A two-armed laboratory robot stands on a single post, whose foot is 90 mm square and 5 mm thick with four 5.5 mm holes on a 70 mm square about the post's axis; design the base under that foot, within 400 by 300 mm of dry concrete floor that may be drilled. At worst the robot's 360 N act 95 mm ahead of the post's axis while someone pushes it forward with 50 N at a height of 700 mm, and it must not tip. Two are needed a year.

The plate is 330 by 260 mm, with its front edge 125 mm ahead of the post. The weight then falls 30 mm inside that edge and rights the robot with 11 N m, but the push brings 35 N m. So the floor has to hold the rear down. Two 9 mm holes take M8 anchors 240 mm behind the front edge, where 24 N m needs only about 100 N.

The front edge then bears some 460 N, 80 mm ahead of the foot. If only the foot's 90 mm of width resisted, 5 mm of S235 would see 98 MPa, well under its yield of 235 MPa.

The plate lies flat on the floor, so there is no room for nuts. The foot's four holes are drilled and tapped M5 in the plate itself, and the screws go in from above. Everything else is a laser-cut outline with 3 mm corners, then paint.

The part in CadQuery (millimetres):

```python
"""Floor plate."""

import cadquery as cq

FLOOR_W, FLOOR_D, FLOOR_T, FLOOR_FRONT = 330, 260, 5, -75
ANCHORS = [(-60, 165), (60, 165)]  # two floor bolts hold the plate's rear down, as the arms work ahead of its front edge
ANCHOR_D = 8
POST_Y = 50
FOOT_PITCH = 70
FRAME_BOLT = 5

plate = (
    cq.Workplane("XY")
    .box(FLOOR_W, FLOOR_D, FLOOR_T, centered=(True, True, False))
    .edges("|Z")
    .fillet(3)
    .translate((0, FLOOR_FRONT + FLOOR_D / 2, 0))
)

frame_holes = (
    cq.Workplane("XY", origin=(0, POST_Y, 0))
    .rarray(FOOT_PITCH, FOOT_PITCH, 2, 2)
    .circle(FRAME_BOLT / 2)
    .extrude(FLOOR_T)
)
anchor_holes = cq.Workplane("XY").pushPoints(ANCHORS).circle((ANCHOR_D + 1) / 2).extrude(FLOOR_T)

result = plate.cut(frame_holes).cut(anchor_holes)
```
